This part holds the motor inside a robot joint and ties it to the reducer. Heights are from the face of the reducer's brim, toward the motor.

- Reducer brim: 170 mm outside, bore 138 mm; the motor must run true to that bore. Grease must not pass the joint.
- Arm casting: bore 170 mm, with a ledge at 8 mm whose opening is 144 mm. Twelve M6 screws on a 158 mm circle and one 5 mm dowel pass from the brim into the ledge.
- Stator: 115 mm, core from 26 to 66 mm, coils 7 mm longer at each end; bonded.
- Front rotor bearing: 58 × 7 mm, from 9 mm, floating on a spring 1 mm high.
- Shaft seal: 52 × 4 mm.
- End cover at 76 mm: pilot 115 mm, three M4 on a 123 mm circle.
- Motor leads leave sideways.
- Joint torque 840 N m peak passes through the clamped stack.
- 80 a year.

Bearing, stator and reducer must share one axis, so the housing is turned from 6061, which also carries the stator's heat to the casting.

A 138 mm spigot, 1.5 mm high, centres it in the brim. Behind it an 8 mm flange fills the space to the ledge. Twelve M6 screws at about 13 kN hold 12 × 13,000 × 0.15 × 0.079 = 1,850 N m by friction, over twice the peak. The dowel's hole is 5.3 mm, so it only clocks the part. A groove 1.2 mm deep inside the screw circle takes an O-ring of 1.5 mm cord.

The body is 131 mm across and passes the ledge. Its wall is 8 mm because the M4 threads sit in the middle of it. The stator stops on a shoulder 2 mm high.

The web carries the bearing's pocket, 8 mm deep for bearing and spring, and the seal's bore in front of it. A 9.5 mm hole through the wall lets the leads out.

The part in build123d (millimetres):

```python
"""Large motor housing. The face of the reducer's brim is at z = 46, and z runs toward the motor."""

from collections import namedtuple
from math import cos, hypot, radians, sin, tan
from build123d import *

SLIP = 0.12  # pilots and spigots of the arm, off the shaft
FINE_SLIP = 0.04  # small pilots
SEAT = 0.02  # the bearing's pocket, over size
BOND = 0.1  # bonded seats
LEAD = 0.5  # lead-in chamfer
EDGE = 0.3  # broken edge
SEAM = 1  # running gap between two links
PITCH = {2.5: 0.45, 3: 0.5, 4: 0.7, 5: 0.8, 6: 1, 8: 1.25, 10: 1.5, 12: 1.75}
TAP_DRILL = {2.5: 2.05, 3: 2.5, 4: 3.3, 5: 4.2, 6: 5, 8: 6.8, 10: 8.5, 12: 10.2}
CLEARANCE = {2.5: 2.9, 3: 3.4, 4: 4.5, 5: 5.5, 6: 6.6, 8: 9, 10: 11, 12: 13.5}
HEAD = {2.5: 4.5, 3: 5.5, 4: 7, 5: 8.5, 6: 10, 8: 13, 10: 16, 12: 18}  # ISO 4762
DRILL_POINT = 118
CAP_SLANT = 30
BEARING_WIDTH = 7
SPRING_GAP = 1
RETAINER = 1.5
SNAP_PLAY, SNAP_COLLAR = 0.1, 1.6  # of the snap ring in its groove, and the shaft left behind it
CORD = 1.5  # O-ring
BOARD = 1.6
ENCODER_RING = 5
OUTPUT_RING = 2
RIDE = 0.5
TRACKS, TRACK_GAP = (5.5, 4), 1.5  # widths of the output ring and the motor ring under the read head, and the gap between them
REDUCER_PILOT = 1.5  # the motor housing's spigot in the flexspline's brim
RING_SCREWS = 12  # through the reducer's outer ring
POST_ANGLES = (90, 210, 330)
PLUG_ANGLES = {"branch": 55, "tube": 122, "encoder": 162, "brake": 188, "motor": 270}  # on the drive board
Mouth = namedtuple("Mouth", "d bore band m screw screws dowel")


class JointSize:
    """A size of joint, with the heights at which its parts are stacked."""

    def __init__(self, **given):
        vars(self).update(given)
        self.hub_z = -SEAM - self.band - 1
        self.ring_z = self.spline_z + self.spline_h
        self.brim_z = self.ring_z + self.ring_h
        self.motor_z = self.brim_z + self.brim
        self.seat_z = self.motor_z + self.flange
        self.front_bearing_z = self.seat_z + SPRING_GAP
        self.stator_z = self.front_bearing_z + BEARING_WIDTH + 3
        self.rotor_z = self.stator_z + (self.stator_h - self.stack) / 2
        self.back_z = self.stator_z + self.stator_h + 3
        self.brake_z = self.back_z + self.shield
        self.snap_z = self.brake_z - RETAINER
        self.rear_bearing_z = self.snap_z - BEARING_WIDTH
        self.flats_z = self.brake_z + SNAP_PLAY + SNAP_COLLAR
        self.head_z = self.brake_z + self.low_post
        self.encoder_z = self.head_z - RIDE - ENCODER_RING
        self.shaft_end = self.head_z - 2 * RIDE - OUTPUT_RING
        self.head_bore = self.tube_bearing_d - 2
        self.output_ring_d = self.head_bore + 2 * TRACKS[0]
        self.motor_ring_d = self.output_ring_d + 2 * (TRACK_GAP + TRACKS[1])
        self.tube_bearing_z = self.head_z + 0.7
        self.board_z = self.head_z + 5
        self.post_z = self.board_z + BOARD + self.high_post
        self.motor_d = self.stator_d + 4 * self.post_m
        self.post_circle = self.stator_d + 2 * self.post_m
        self.board_d = self.post_circle + 3.5 * self.post_m
        self.seam_z = self.top - self.crown - 1.5 - self.d / 2 * tan(radians(CAP_SLANT))
        self.plug_r = 0.41 * self.post_circle
        self.way_r = (self.board_d + self.cable) / 2 + 1  # where cables rise past the board
        self.mouth = Mouth(self.d, self.hub_d, self.band, self.seam_m, self.seam_screw, self.seam_screws, self.seam_dowel)


LARGE = JointSize(
    name="Large", d=178, wall=5, top=224, crown=22, branch_z=106, blend=8,
    band=18, hub_d=158, seam_m=6, seam_screw=16, seam_screws=16, seam_dowel=(6, 16, 22.5),
    reducer=40, ratio=160, flex_d=102, spline_z=-5, spline_h=17, spline_d=135, out_circle=122, out_m=8, out_screw=35, out_screws=8,
    ring_d=170, ring_h=30, race_d=140, brim=4, ring_circle=158, ring_m=6, ring_screw=55, ring_dowel=5, flange=8, ledge=20, ledge_d=144,
    stator_d=115, stator_h=54, stack=40, rotor_d=73, rotor_bore=56, journal=45, bearing_d=58, bearing="6809", shaft_bore=36,
    track=42, seal_d=52, nose=40, nose_seal_d=47, shield=12, brake_d=100, brake_h=26, brake_circle=90, brake_screw=35,
    tube_d=32, tube_wall=3, tube_seat=30, tube_bearing_d=37, tube_bearing="6706", waves=6, snap_ring=(43.8, 1.5, 2.3),
    post_m=4, low_post=35, high_post=25, cap_screw=25, cable=10, core=2.8, lead=3, plug_h=26,
    motor_torque=5, rated=585, peak=840, watts=1100, amps=(26, 37), brake_torque=8,
    grams=dict(stator=1850, rotor=500, brake=1100, flexspline=380, spline=790, wave=750, outer=1660, inner=1520))
Holes = namedtuple("Holes", "places d depth through tap thread recess sink ream fine", defaults=(False, 0, 0, None, 0, False, 0))


def tapped(places, m, thread, through=False):
    """Tapped holes; a blind one is drilled three pitches deeper than its thread."""
    return Holes(list(places), TAP_DRILL[m], thread if through else thread + 3 * PITCH[m], through, m, thread)


def passing(places, m, depth, counterbore=0, sink=0):
    """Clearance holes, plain, counterbored or countersunk."""
    return Holes(list(places), CLEARANCE[m], depth, True, recess=(HEAD[m] + 1, counterbore) if counterbore else None, sink=sink)


def drilled(places, d, depth, through=True):
    return Holes(list(places), d, depth, through)


def drill(*patterns):
    """Cuts patterns of holes into the part being built; each hole goes down its place's z."""
    for h in patterns:
        r = h.d / 2
        side = [(r, 0), (r, -h.depth)]
        if h.tap:
            side = [(h.tap / 2, 0), (h.tap / 2, -h.thread)] + ([] if h.through else [(r, -h.thread), (r, -h.depth)])
        if h.recess:
            side[:1] = [(h.recess[0] / 2, 0), (h.recess[0] / 2, -h.recess[1]), (r, -h.recess[1])]
        if h.sink:
            side[:1] = [(h.sink / 2, 0), (r, r - h.sink / 2)]
        tip = -h.depth - (0 if h.through else r / tan(radians(DRILL_POINT / 2)))
        with Locations(*h.places):
            add(spun([(0, LEAD), (side[0][0] + LEAD * bool(h.sink), LEAD), *side[1:], (0, tip)]), mode=Mode.SUBTRACT)


def chamfered(points):
    """An outline whose corners (u, v, size) are broken."""
    out = []
    for before, here, after in zip(points[-1:] + points[:-1], points, points[1:] + points[:1]):
        if len(here) == 2:
            out.append(here)
            continue
        for other in (before, after):
            share = here[2] / hypot(other[0] - here[0], other[1] - here[1])
            out.append((here[0] + (other[0] - here[0]) * share, here[1] + (other[1] - here[1]) * share))
    return out


def half_section(points):
    """The face (radius, z) that a round part is revolved from."""
    return Face(Wire.make_polygon([(r, 0, z) for r, z in chamfered(list(points))]))


def spun(points):
    return Solid.revolve(half_section(points), 360, Axis.Z)


def ring(d, bore, z, height, edge=0):
    corner = (edge,) if edge else ()
    return [(bore / 2, z, *corner), (d / 2, z, *corner), (d / 2, z + height, *corner), (bore / 2, z + height, *corner)]


def polar(r, angle, z=0):
    return (r * cos(radians(angle)), r * sin(radians(angle)), z)


UP, DOWN = Rot(0, 0, 0), Rot(180, 0, 0)
RIGHT = Rot(0, 90, 0)


def circle_of(d, count, z, facing=UP, start=0):
    return [Pos(polar(d / 2, start + 360 * k / count, z)) * facing for k in range(count)]


def ring_dowel_place(j, z):
    """One dowel clocks the motor housing and the reducer to the casting's ledge."""
    return circle_of(j.ring_circle, 1, z, DOWN, 180 / RING_SCREWS)


def groove_size(j):
    """Middle diameter, width and depth of the O-ring's groove."""
    return j.ring_circle - 2 * j.ring_m - 3, 2, 0.8 * CORD


def brim_bore(j):
    return j.race_d - 2


def motor_housing_section(j):
    """Its spigot centres the rotor's bearings, and so the wave generator, in the reducer."""
    flange, r, seal, seat, bore = (j.ring_d - SLIP) / 2, j.motor_d / 2, j.seal_d / 2, (j.bearing_d + SEAT) / 2, (j.stator_d + BOND) / 2
    web, spigot, front = j.front_bearing_z + BEARING_WIDTH, (brim_bore(j) - FINE_SLIP) / 2, j.motor_z - REDUCER_PILOT
    return [(seal, front, LEAD), (spigot, front, EDGE), (spigot, j.motor_z), (flange, j.motor_z, LEAD), (flange, j.seat_z, LEAD), (r, j.seat_z), (r, j.back_z, LEAD), (bore, j.back_z, LEAD),
            (bore, j.rotor_z), (bore - 2, j.rotor_z), (bore - 2, web), (seat, web, LEAD), (seat, j.seat_z), (seal, j.seat_z)]


def post_places(j, z):
    return [Pos(polar(j.post_circle / 2, angle, z)) for angle in POST_ANGLES]


def ring_places(j, z):
    return circle_of(j.ring_circle, RING_SCREWS, z, DOWN)


def lead_z(j):
    return j.rotor_z + j.stack + j.lead / 2 + 0.75


def motor_housing_holes(j):
    lead = Rot(0, 0, PLUG_ANGLES["motor"]) * Pos(j.motor_d / 2, 0, lead_z(j)) * RIGHT
    return [passing(ring_places(j, j.motor_z), j.ring_m, j.flange), drilled(ring_dowel_place(j, j.motor_z), j.ring_dowel + 0.3, j.flange),
            tapped(post_places(j, j.back_z), j.post_m, 2 * j.post_m + 1.5), drilled([lead], 3 * j.lead + 0.5, 2 * j.post_m + 1)]


j = LARGE

middle, width, depth = groove_size(j)
with BuildPart() as part:
    revolve(half_section(motor_housing_section(j)), Axis.Z)
    revolve(half_section(ring(middle + width, middle - width, j.motor_z, depth)), Axis.Z, mode=Mode.SUBTRACT)
    drill(*motor_housing_holes(j))

result = part.part
```
